As a visible accent, a raised band in a contrasting colour wraps the outer side and top of the dark hood on a moving gantry's end. From the hood's outer face, lower edge and front, the hood rises 397 mm, turns in with a 50 mm radius and is level until 104 mm inward, where it slopes down; two spacer bars, 16 mm thick, 25 mm high and 200 mm long, lie on its side at 92 and 302 mm height and hold the band, and two end ribs that stand 18 mm off the hood leave 251 mm between them, from 2 to 253 mm behind the front. Bars and ribs are welded to the band, and the bars are screwed to the hood from inside. It must close toward the hood at its inner end without rubbing there, stand 0.7 g at work and 2 g when the gantry is stopped at a limit (from 1 m/s within 26 mm), in iron dust, and is needed 200 times a year.

I make the band from one strip of 2 mm DC01, laser-cut, bent, welded to its ribs and bars and then coated white against the dark hood. It is 251 mm wide and fills the space between the ribs.

Its inner face stands 16 mm off the hood, so it lies flat on the spacer bars, and its outer face is flush with the ribs at 18 mm. The upper corner has an outside radius of 68 mm. That is the hood's 50 mm plus 18 mm, so the gap stays even round the bend. The lower edge ends level with the hood's.

On top the strip runs inward and then turns down in a lip about 20 mm long. The lip ends 0.4 mm above the hood, near the end of its level part. So the band looks solid from the inner side too, but doesn't scrape the paint.

It weighs about 2 kg (514 x 251 x 2 mm), and the ribs add 0.3 kg. So the bars hold only 16 N at 0.7 g, and 45 N at 2 g.

The part in build123d (millimetres):

```python
"""Band right.

Drawn about the machine's origin, z up from the floor: the hood's outer face is at x = 1082, its front at y = 500, its lower edge at z = 648.
"""

import math
from build123d import *

SHEET = 2  # panels and covers
HOOD_IN, HOOD_OUT = 908, {1: 1082, -1: 1230}
HOOD_Y = (500, 778, 1130)
HOOD_Z = 1045
HOOD_HEM_Z = 648
HOOD_R = 50
HOOD_SLOPE = (70, 81)
BAND_H = 18
BAND_W = 255
UP = (0, 0, 1)
TO_RIGHT = (1, 0, 0)
BACK = (0, 1, 0)


def outline(points):
    """A flat face through corners (u, v) or (u, v, radius)."""
    spots, bends = [Vector(*p[:2]) for p in points], []
    for k, p in enumerate(points):
        at, radius = spots[k], p[2] if len(p) > 2 else 0
        before, after = (spots[k - 1] - at).normalized(), (spots[(k + 1) % len(spots)] - at).normalized()
        half = math.radians(before.get_angle(after)) / 2
        reach = radius / math.tan(half)
        crown = at + (before + after).normalized() * (radius / math.sin(half) - radius) if radius else None
        bends.append((at + before * reach, crown, at + after * reach))
    edges = []
    for (start, crown, end), following in zip(bends, bends[1:] + bends[:1]):
        if crown is not None:
            edges.append(Edge.make_three_point_arc(start, crown, end))
        if (following[0] - end).length > 0.001:
            edges.append(Edge.make_line(end, following[0]))
    return Face(Wire(edges))


def prism(axis, start, end, points, mode=Mode.ADD):
    """Extrudes an outline along X (points y, z), Y (x, z) or Z (x, y)."""
    plane, way = {"X": (Plane.YZ.offset(start), TO_RIGHT), "Y": (Plane.XZ.offset(-start), BACK), "Z": (Plane.XY.offset(start), UP)}[axis]
    extrude(plane * outline(points), amount=end - start, dir=way, mode=mode)


def handed(points, side):
    return [(side * p[0], *p[1:]) for p in points]


def folded(line, t=SHEET):
    """The section of bent sheet that lies to the left of this line. A third number is a bend's inside radius, else one thickness."""
    spots = [Vector(*p[:2]) for p in line]
    ways = [(b - a).normalized() for a, b in zip(spots, spots[1:])]
    near, far = [], []
    for p, at, before, after in zip(line, spots, ways[:1] + ways, ways + ways[-1:]):
        turn, inside = before.cross(after).Z, p[2] if len(p) > 2 else t
        across = at + Vector(UP).cross(before + after) * (t / (1 + before.dot(after)))
        radii = (0, 0) if abs(turn) < 0.001 else (inside + t, inside) if turn > 0 else (inside, inside + t)
        near.append((at.X, at.Y, radii[0]))
        far.append((across.X, across.Y, radii[1]))
    return near + far[::-1]


HOOD_SHOULDER = [(HOOD_IN + HOOD_SLOPE[0], HOOD_Z), (HOOD_IN, HOOD_Z - HOOD_SLOPE[1])]
BAND_CREST = (HOOD_SHOULDER[0][0] + 12, HOOD_Z + BAND_H)
side = 1

out = HOOD_OUT[side] + BAND_H
line = [(out, HOOD_HEM_Z), (out, HOOD_Z + BAND_H, HOOD_R + BAND_H - SHEET), BAND_CREST, (HOOD_SHOULDER[0][0] + 1, HOOD_Z + 1.5)]
with BuildPart() as part:
    prism("Y", HOOD_Y[0] + SHEET, HOOD_Y[0] + BAND_W - SHEET, handed(folded(line), side))

result = part.part
```
